One turn of this shaft charges a circuit breaker's closing spring and closes the contacts. Lengths count from its middle; angles anticlockwise from the right, seen from the front, spring charged.

- Middle: a latch, 10 mm thick, bore 28, swings freely.
- Both sides: cams, bore 24 with a flat 10.5 mm above the axis, at 5.5 to 15.5 mm; spacer rings; bearings 6004 at 23 to 35 mm.
- Front: ratchet, bore 20, at 40 to 62 mm, 6 mm cross pin at 47 mm, 0°; then a hub swings freely, bore 16, open from 63 to 75 mm.
- Rear: clutch, bore 20, at 44 to 58 mm, key 6 × 4 × 14 at 0° with its underside 7.5 mm off the axis; crank disc, bore 20, at 59 to 71 mm, 6 mm cross pin at 65 mm, 54°.
- The spring presses 1,710 N at 75.5 mm, rear. Torque: 40 N m.
- 10,000 turns, −40 to 40 °C; 1,200 a year.

Many pieces sit on this shaft, so it is thickest in the middle and steps down to both ends: 28, 24 and 20 mm, and 16 mm at the front. Each piece slides on from its own end.

The closing spring acts outside the rear bearing. It bends the shaft with 1,710 N × 46.5 mm = 80 N m, or about 100 N/mm² at 20 mm, and the direction reverses in the steel as the shaft turns. Reliefs, a keyway and cross holes add notches. I therefore turn it from tempered 42CrMo4.

The flats and cross holes fix the timing of cams, crank and ratchet to each other, with nothing to adjust. Both cam seats have their flat on the same side, so the cams push together.

The middle collar is 11 mm wide, which gives the 10 mm latch its play. The cam seats end 0.2 mm inside the cams' outer faces, so the spacer rings press on the cams and not on the shaft. The bearing seats are ground to 20.01 mm; the 20 mm seats beyond them are 19.97 mm, for easy fitting.

CAD program (build123d, mm):

```python
"""Camshaft. +z is the front. The trip latch swings on the middle collar, between two cams on flats."""

import math
from build123d import *

RUN_OUT_W, RUN_OUT_DEPTH, RUN_OUT_R = 1.2, 0.6, 0.5  # relief at a ground shoulder
RUN = 0.06
SLIP = 0.03
SIDE_PLAY, END_PLAY, LEAD_IN = 0.5, 0.2, 0.5
SHAFT_D = 16
PLATE_IN = 35
BEARING_BORE = 20
BEARING_SEAT_D = BEARING_BORE + 0.01
DOWEL_D = 6
LINK_T = 10
CAM_T = 10
CHEEK_Y = LINK_T / 2 + SIDE_PLAY
CAM_SEAT_D, CAM_FLAT, CAM_COLLAR_D, CAM_NOSE_Y = 24, 10.5, 28, -74
RATCHET_Y = -54
SECTOR_Y = -63
ARM_T = 12
RATCHET_HUB_L = 14
CLUTCH_W = 14
CLUTCH_Y = 44
CLUTCH_SHIM = (28, BEARING_BORE + 0.1, 1)  # DIN 988: it keeps the crank disc off the outer ring
SHAFT_KEY = (6, 4)
SHAFT_KEY_R = 7.5
DISC_Y = CLUTCH_Y + CLUTCH_W + CLUTCH_SHIM[2]
THROW_ANGLE = -6
DISC_PIN_ANGLE = 60
ALONG_X = (0, 90, 0)


def corners_of(sketch, points):
    return [vertex for vertex in sketch.vertices() if any(math.dist((vertex.X, vertex.Y), point) < 0.001 for point in points)]


def outline(*corners, plane=Plane.XY):
    """A face through the corners; a third number rounds that corner."""
    with BuildSketch(plane) as sketch:
        Polygon(*[corner[:2] for corner in corners], align=None)
        for radius in sorted({corner[2] for corner in corners if len(corner) > 2}):
            fillet(corners_of(sketch, [corner[:2] for corner in corners if corner[2:] == (radius,)]), radius)
    return sketch.sketch


def profile(*corners):
    """Half a section, as (radius, z), to revolve about z."""
    return outline(*corners, plane=Plane.XZ)


def stepped(start, *steps):
    """Half section of a shaft from z = start; each step is (diameter, z of its end), and may add a radius for its corners. Both ends are chamfered."""
    corners, z = [], start
    for d, end, *radius in steps:
        corners += [(d / 2, z, *radius), (d / 2, end, *radius)]
        z = end
    first, last = corners[0][0], corners[-1][0]
    return profile((0, start), (first - LEAD_IN, start), (first, start + LEAD_IN), *corners[1:-1],
                   (last, z - LEAD_IN), (last - LEAD_IN, z), (0, z))


def rims(part, *circles):
    """The round edges (diameter, z) of a turned piece."""
    return [edge for edge in part.edges().filter_by(GeomType.CIRCLE)
            if any(math.dist((2 * edge.radius, edge.arc_center.Z), circle) < 0.001 for circle in circles)]


def run_out(d, end):
    """The step that relieves a ground diameter next to its shoulder."""
    return d - 2 * RUN_OUT_DEPTH, end, RUN_OUT_R


free, seat, cam_end = BEARING_BORE - SLIP, BEARING_SEAT_D, CHEEK_Y + CAM_T - END_PLAY
with BuildPart() as shaft:
    revolve(stepped(-DISC_Y - ARM_T, (free, -PLATE_IN), (seat, -cam_end - RUN_OUT_W), run_out(BEARING_BORE, -cam_end), (CAM_SEAT_D - SLIP, -CHEEK_Y),
                    (CAM_COLLAR_D - RUN, CHEEK_Y), (CAM_SEAT_D - SLIP, cam_end), run_out(BEARING_BORE, cam_end + RUN_OUT_W), (seat, PLATE_IN),
                    (free, -SECTOR_Y - END_PLAY), (SHAFT_D - RUN, -CAM_NOSE_Y)), Axis.Z)
    chamfer(rims(shaft, (free, -SECTOR_Y - END_PLAY), *[(CAM_SEAT_D - SLIP, side * cam_end) for side in (-1, 1)]), LEAD_IN)
    with Locations(*[(0, CAM_FLAT - SLIP + 2, side * (CHEEK_Y + CAM_T / 2)) for side in (-1, 1)]):
        Box(CAM_SEAT_D, 4, CAM_T, mode=Mode.SUBTRACT)
    with BuildSketch(Plane.YZ.offset(SHAFT_KEY_R)):  # keyway DIN 6885
        with Locations((0, -CLUTCH_Y - CLUTCH_W / 2)):
            SlotOverall(CLUTCH_W, SHAFT_KEY[0], rotation=90)
    extrude(amount=SHAFT_KEY[1], mode=Mode.SUBTRACT)
    with Locations(Pos(0, 0, -RATCHET_Y - RATCHET_HUB_L / 2) * Rot(*ALONG_X),
                   Pos(0, 0, -DISC_Y - ARM_T / 2) * Rot(0, 0, THROW_ANGLE + DISC_PIN_ANGLE) * Rot(*ALONG_X)):
        Hole(DOWEL_D / 2)

result = shaft.part
```
